- **Job:** closes the underside of a round vacuum vessel and carries an electrical feedthrough. The shop needs 40 a year.
- **Datum:** the vessel's downward-facing shoulder, on its axis.
- **Vessel:** 304L; 260 mm bore above the shoulder. Below it a 262 mm locating bore runs for 2 mm, then widens to 268 mm. The joint is permanent and leak-tight.
- **Feedthrough:** KF25 bulkhead (ISO 2861), central, from the air side: 24 mm bore, 26.2 mm centring recess 2.5 mm deep, six M5 screws on a 48 mm circle.
- **Bench:** lies 22 mm below the datum; the feedthrough's seal face must stay clear of it.
- **Load:** 1 bar from below, taken as 5.8 kN. Safety on yield at least 3.
- **Environment:** high vacuum above, baked at 150 °C; no screw hole may open into the vacuum.

Air pressure holds this plate against the shoulder, so the joint mainly has to seal. A weld does that for good, and 304L matches the vessel. The disc is cut from plate, turned on both sides and tapped.

At 261.7 mm across it has 0.3 mm of play in the locating bore. Its upper edge stays sharp, which keeps the full 0.85 mm of contact with the shoulder.

The load is 0.11 MPa over the bore. With 12 mm of thickness, 1.24 × 0.11 × (130 / 12)² gives 16 MPa, and about 32 MPa at the central bore. Yield at 150 °C is about 130 MPa, so the plate keeps a factor of about 4; the weld, estimated at about 2.9, falls just short of the 3 asked and is to be tested. The plate must therefore become 13 mm thick: the bending stress that reaches the weld falls with the square of the thickness, which lifts the weld to about 2.9 × (13 / 12)² = 3.4. The lower face ends 10 mm above the bench as drawn, and 9 mm above it at 13 mm.

The M5 holes are threaded for 7.5 mm and drilled to 9.5 mm. That would leave only 2.5 mm of metal, so a pad 100 mm across and 2 mm high on the vacuum side raises it to 4.5 mm. Thickening only the middle costs little weight.

The model, in build123d:

```python
"""Base plate, the way up it is fitted. Z = 0 is its lower face, 12 mm below the datum shoulder."""

from build123d import *

EDGE = 0.5  # chamfer on edges that a hand or a seal meets
M3, M4, M5, M6 = 3, 4, 5, 6
PITCH = {M3: 0.5, M4: 0.7, M5: 0.8, M6: 1}
SEAT_D = 262
BASE_D, BASE_T = SEAT_D - 0.3, 12
PAD_D, PAD_H = 100, 2  # thickens the floor over the port's blind threads
KF_BORE, KF_RECESS_D, KF_RECESS_DEPTH = 24, 26.2, 2.5  # KF25 face (ISO 2861) for the electrical feedthrough
KF_SCREWS, KF_CIRCLE, KF_THREAD, KF_DRILL = 6, 48, 7.5, 9.5  # M5 for the KF25 bulkhead clamp


def circles(part, *places):
    """The level circular edges at the given (diameter, height) places."""
    return [e for e in part.edges().filter_by(GeomType.CIRCLE) for d, z in places
            if abs(2 * e.radius - d) < 0.01 and abs(e.arc_center.Z - z) < 0.01]


with BuildPart() as plate:
    with BuildSketch():
        Circle(BASE_D / 2)
    extrude(amount=BASE_T)
    with BuildSketch(Plane.XY.offset(BASE_T)):
        Circle(PAD_D / 2)
    extrude(amount=PAD_H)
    # KF25 port
    with Locations(-Plane.XY):
        CounterBoreHole(KF_BORE / 2, KF_RECESS_D / 2, KF_RECESS_DEPTH)
        with PolarLocations(KF_CIRCLE / 2, KF_SCREWS):
            CounterBoreHole((M5 - PITCH[M5]) / 2, M5 / 2, KF_THREAD, KF_DRILL)
    chamfer(circles(plate, (BASE_D, 0), (PAD_D, BASE_T + PAD_H), (KF_BORE, BASE_T + PAD_H)), EDGE)

result = plate.part
```
